Between a post and a contact block on a portable jig, a part is wanted that carries the block sideways and outboard of the post.

- Datum: the post's screw hole, on the post's flat face. x runs outboard, y up, z away from the face.
- The post's face covers x −9 to 9. From y 19 to 29 the post's foot runs on in the same plane, out to x 46. The post takes one M6 screw at the datum, from the block's side, and two 6 mm dowels at y ±17.
- The contact block is held by an M6 screw at x 32, y 0, driven from the post's side, with dowels at y ±11. Its 5 mm shim pack, 36 mm high and 18 wide, starts at z 18.
- The block covers everything beyond the pack from x 24 outward.
- Both screws must be reachable with the other joint closed.
- Load: 200 N on the block, up to 108 mm outboard of the datum.
- One design must serve both ends of the jig, which are mirror images. Twenty a year.

The load is small: 200 N × 108 mm = 22 N m, which the post's dowels, 34 mm apart, carry as 0.65 kN each. Plain 6061-T6 is enough, and light.

A flat plate does the job, 51 × 48 × 18 mm, milled. The two rows are 32 mm apart, so each screw head lies where the other neighbour isn't. The post's screw is sunk in the outer face, inboard of the contact block. The block's screw is sunk in the back, outboard of the post's face and below its foot. Each counterbore is 11 mm wide and 6.5 mm deep.

All four dowel holes are reamed through, 0.02 mm over size, so that the plate slips on and off dowels pressed into its neighbours. The outer end reaches x 42 and backs the whole shim pack. The height of 48 mm leaves 4 mm of metal outside the outer dowels. The plate is symmetric about y 0, so it fits either end.

CAD program (OpenSCAD, mm):

```openscad
/*
Post plate.

Here x starts at the inboard edge, so the post's screw is at x 9.
z starts at the face on the shim pack and runs toward the post, whose face is at z 18: the reverse of the brief's z.
*/

$fn = 96;

PITCH = 11;
SCREW_CLEAR = 6.6;
SCREW_SINK = 11;
SINK_DEPTH = 6.5;
DOWEL = 6;
OFF_SIZE = 0.02;  // a seat is so much under size for a pressed pin or key, and over it for a slip fit
DOWEL_SLIP = DOWEL + OFF_SIZE;
LEAD_IN = 0.3;
POST_Y = 229;
POST_WALL = 18;
POST_PITCH = 17;
CORNER_ROW_Y = 270;
POST_PLATE_L = 51;
POST_PLATE_H = 48;
POST_PLATE_T = 18;
eps = 0.01;

// The cutters run down from their mouth at z 0.
module counterbored(depth) {
    translate([0, 0, -depth - eps])
        cylinder(d = SCREW_CLEAR, h = depth + 2 * eps);
    translate([0, 0, -SINK_DEPTH])
        cylinder(d = SCREW_SINK, h = SINK_DEPTH + eps);
}

module reamed(d, depth) {
    translate([0, 0, -depth - eps])
        cylinder(d = d, h = depth + 2 * eps);
    translate([0, 0, -LEAD_IN])
        cylinder(r1 = d / 2, r2 = d / 2 + LEAD_IN + eps, h = LEAD_IN + eps);
}

// A block joint's holes in the piece that takes the screw's head.
module screw_side(pitch) {
    counterbored(POST_PLATE_T);
    for (y = [-pitch, pitch])
        translate([0, y, 0])
            reamed(DOWEL_SLIP, POST_PLATE_T);
}

difference() {
    translate([0, -POST_PLATE_H / 2, 0])
        cube([POST_PLATE_L, POST_PLATE_H, POST_PLATE_T]);

    // Post: heads in the face on the shim pack
    translate([POST_WALL / 2, 0, 0])
        rotate([180, 0, 0])
            screw_side(POST_PITCH);

    // Corner block: heads in the post's face
    translate([CORNER_ROW_Y - POST_Y, 0, POST_PLATE_T])
        screw_side(PITCH);
}
```
